Ahead of the tail motor, the boom has a slot 17 mm wide through which leads and a plug come up. Please design the cover that keeps the airflow smooth over it.

Datum: the motor's axis at its seat; distances ahead and up.
- The motor is 27.9 mm across and 29 high, and its bell spins.
- The propeller's blades pass as low as 23 mm above the seat.
- The slot ends 63.5 mm ahead. The plug fills 26 to 44 mm ahead, 11 wide and 5.3 high.
- The boom's top lies 3.5 mm above the seat at 23 mm ahead and 0.5 below it at 55. Its sides, 18 to 18.5 mm out, are widest about 16 mm below the seat.
- The boom's frame offers a 6 mm pad level with the seat, 75 mm ahead, with a 2.4 mm hole reached from below.

Air load is under 1 N at 100 km/h. The cover comes off for service. We build 150 a year.

Almost no load acts on it, so shape and clearance decide. It is part of an ellipsoid, 33 mm wide and rising 19 mm above the seat. That covers slot and plug and still leaves about 4 mm under the blades.

I print it in PA12 powder with a 1 mm wall. The lower edge must follow the boom's double curve with a 0.25 mm gap, and printing gives that edge without trimming. The edge reaches down both shoulders of the boom, so one screw is enough: the cover cannot turn round it.

The screw enters a 5.5 mm boss that stands on the frame's pad. Its 1.7 mm pilot hole is 7.5 mm deep, for a 2.2 mm tapping screw, and no head shows in the airflow. At the rear, a cylindrical cut of 30.9 mm leaves 1.5 mm round the spinning bell.

CAD program (FreeCAD, mm):

```python
"""Tail fairing, drawn in its place on the aircraft: x across, y aft, z up. The motor's axis meets its seat at (0, 575, 117)."""

import math
import FreeCAD as App
import Part
from FreeCAD import Vector

HULL = [  # y, half width, bottom, top, fullness above and below the seam
    (11, 53, 49.5, 156, 2, 2), (16, 53, 49.5, 156, 2, 2), (60, 52, 51, 154, 2, 2), (120, 47, 53, 147.5, 2, 2), (180, 38, 54, 137, 2.1, 2.1),
    (240, 29, 54.5, 128, 2.2, 2.1), (300, 24, 55, 121, 2.3, 2.1), (380, 20.5, 56, 116.5, 2.3, 2.1), (460, 19, 59.5, 115, 2.4, 2.3),
    (520, 18.5, 62, 116.5, 2.7, 2.6), (552, 18, 63.5, 120.5, 3, 2.6), (572, 18, 68, 123, 3, 2.4)]
SEAM = [(-4, 103.2), (270, 88.9), (614, 105)]  # y, z of the line where the two shells meet
TAIL_MOTOR = Vector(0, 575, 117)  # its base is sunk into the boom
DOME_AT, DOME_SIZE, DOME_WALL = Vector(0, 531, 115), (16.5, 40, 21), 1  # tail motor fairing: centre, half axes, wall
DOME_SCREW = Vector(0, 500, 113.8)
DOME_SEAT = 3.2
POST_D = 5.5
PILOT_D = 1.7
MOTOR_D = 27.9


def eased(rows, at):
    """The row at `at`, on smooth curves through the rows that never overshoot them."""
    k = max(i for i in range(len(rows) - 1) if i == 0 or rows[i][0] <= at)
    step = rows[k + 1][0] - rows[k][0]
    t = (at - rows[k][0]) / step

    def slope(i, c):
        p, q = ((rows[j + 1][c] - rows[j][c]) / (rows[j + 1][0] - rows[j][0]) for j in (max(i - 1, 0), min(i, len(rows) - 2)))
        return 2 * p * q / (p + q) * step if p * q > 0 else 0

    return [(1 + 2 * t) * (1 - t) ** 2 * rows[k][c] + t * (1 - t) ** 2 * slope(k, c) + t * t * (3 - 2 * t) * rows[k + 1][c] + t * t * (t - 1) * slope(k + 1, c) for c in range(1, len(rows[0]))]


def seam_z(y):
    (y0, z0), (y1, z1) = SEAM[:2] if y < SEAM[1][0] else SEAM[1:]
    return z0 + (z1 - z0) * (y - y0) / (y1 - y0)


def hull_points(y, depth, count=32):
    """Points round the fuselage at y, `depth` under its outside."""
    half, bottom, top, above, below = eased(HULL, min(y, HULL[-1][0]))
    mid, points = seam_z(y), []
    for k in range(count):
        c, s = math.cos(2 * math.pi * k / count), math.sin(2 * math.pi * k / count)
        high, n = (top - mid, above) if c > 0 else (mid - bottom, below)
        r = (abs(s) ** n + abs(c) ** n) ** (-1 / n)
        points.append(Vector((half - depth) * r * s, y, mid + (high - depth) * r * c))
    return points


def hull_wire(y, depth):
    points = hull_points(y, depth)
    curve = Part.BSplineCurve()
    curve.interpolate(Points=points, PeriodicFlag=True, Parameters=[float(k) for k in range(len(points) + 1)])
    return Part.Wire([curve.toShape()])


def hull_slice(y0, y1, depth):
    """A short length of the fuselage's form, `depth` under its outside; a negative depth makes it larger, for a gap."""
    count = max(2, round((y1 - y0) / 12) + 1)
    return Part.makeLoft([hull_wire(y0 + (y1 - y0) * k / (count - 1), depth) for k in range(count)], True, False, False, 8)


def dome(depth):
    sections = []
    for angle in range(-84, 85, 12):
        c, s = math.cos(math.radians(angle)), math.sin(math.radians(angle))
        centre = DOME_AT + Vector(0, (DOME_SIZE[1] - depth) * s, 0)
        low = centre - Vector(0, 0, (DOME_SIZE[2] - depth) * c)
        side = centre - Vector((DOME_SIZE[0] - depth) * c, 0, 0)
        sections.append(Part.Wire([Part.Ellipse(low, side, centre).toShape()]))
    return Part.makeLoft(sections, True, False, False, 8)


seat = DOME_SCREW + Vector(0, 0, DOME_SEAT)
cap = dome(0).common(Part.makeBox(60, 700, 93, Vector(-30, 0, 107)))
cap = cap.cut(dome(DOME_WALL))
cap = cap.cut(hull_slice(484, HULL[-1][0], -0.25))
cap = cap.cut(Part.makeCylinder((MOTOR_D + 3) / 2, 50, TAIL_MOTOR - Vector(0, 0, 20)))
cap = cap.fuse(Part.makeCylinder(POST_D / 2, 25, seat).common(dome(DOME_WALL / 2)))
cap = cap.cut(Part.makeCylinder(PILOT_D / 2, 7.5, seat))

result = cap
Part.show(result)
```
